The tool shaft of a robot is turned by a belt through a rotating nut, and this pulley sits on that nut. The nut ends in a 35.96 mm spigot, 10 mm long, with six M4 threads on a 30 mm circle in its end face, which is the datum; a 16 mm shaft passes through the middle. A 3 mm pitch GT belt, 9 mm wide, runs from 5.5 mm below the datum to 3.5 mm above it. An 18-tooth pulley with flanges drives it, and the ratio must be 10:3. The screw heads of another rotating part begin 5 mm above the datum. The belt is lowered over the pulley from above. Peak torque is 5.2 N m, the speed 2,600°/s, and there must be no play. Annual quantity: 1,000.

The ratio gives 60 teeth, 56.5 mm across the tips. At its 28.6 mm pitch radius, 5.2 N m pulls the belt with 182 N.

The belt band overlaps the end of the nut, so the pulley is a cup that fits down over the spigot. A 36 mm seat, 6 mm deep, centres it, and a 4 mm web lies on the nut's end face. The belt then pulls almost in the plane of that face and hardly tilts the joint.

Only 1 mm remains between the web and the screw heads that turn above. The six M4 screws are therefore countersunk flush. A 17 mm bore clears the shaft.

There are no flanges: the belt has to drop over the teeth, and the driving pulley's flanges keep it in line.

The blank is turned from 6061 with seat and outside in one chucking, so the teeth run true to the nut. The grooves are milled to fit the belt without play.

The part in CadQuery (millimetres):

```python
"""Spline pulley, drawn upside down: z = 0 is the web's upper face, 4 mm above the datum, and z points down toward the nut."""

import math
import cadquery as cq

LEAD_IN = 0.5
CLEAR = {3: 3.4, 4: 4.5, 5: 5.5, 6: 6.6}

SPIGOT_D = 36
SPLINE_CIRCLE = 30
BELT_PITCH = 3
PITCH_LINE = 0.38
TOOTH_D = 1.8
TOOTH_H = 1.14
FLARE_D = 3
FLARE_DEPTH = 0.55
SPLINE_TEETH = 60
PULLEY_H = 10
PULLEY_WEB = 4
PULLEY_BORE = 17
SINK_D = 9


def tip_radius(teeth):
    return BELT_PITCH * teeth / (2 * math.pi) - PITCH_LINE


def groove_rings(teeth):
    """Diameter and circle radius of a 3GT pulley's grooves, and of the flares at their mouths."""
    return [(d, tip_radius(teeth) - depth + d / 2) for d, depth in ((TOOTH_D, TOOTH_H), (FLARE_D, FLARE_DEPTH))]


def cut_teeth(body, teeth, height):
    for d, r in groove_rings(teeth):
        grooves = cq.Workplane("XY").polarArray(r, 180 / teeth, 360, teeth).circle(d / 2).extrude(height)
        body = body.cut(grooves)
    return body


teeth = SPLINE_TEETH

pulley = (
    cq.Workplane("XY")
    .circle(tip_radius(teeth))
    .extrude(PULLEY_H)
    # A bore with a lead-in at its mouth.
    .faces(">Z")
    .workplane()
    .hole(SPIGOT_D, PULLEY_H - PULLEY_WEB)
    .faces(">Z")
    .edges(cq.selectors.RadiusNthSelector(0))
    .chamfer(LEAD_IN)
    .faces("<Z")
    .workplane()
    .hole(PULLEY_BORE)
    .faces("<Z")
    .workplane()
    .polarArray(SPLINE_CIRCLE / 2, 0, 360, 6)
    .cskHole(CLEAR[4], SINK_D, 90)
)

result = cut_teeth(pulley, teeth, PULLEY_H)
```
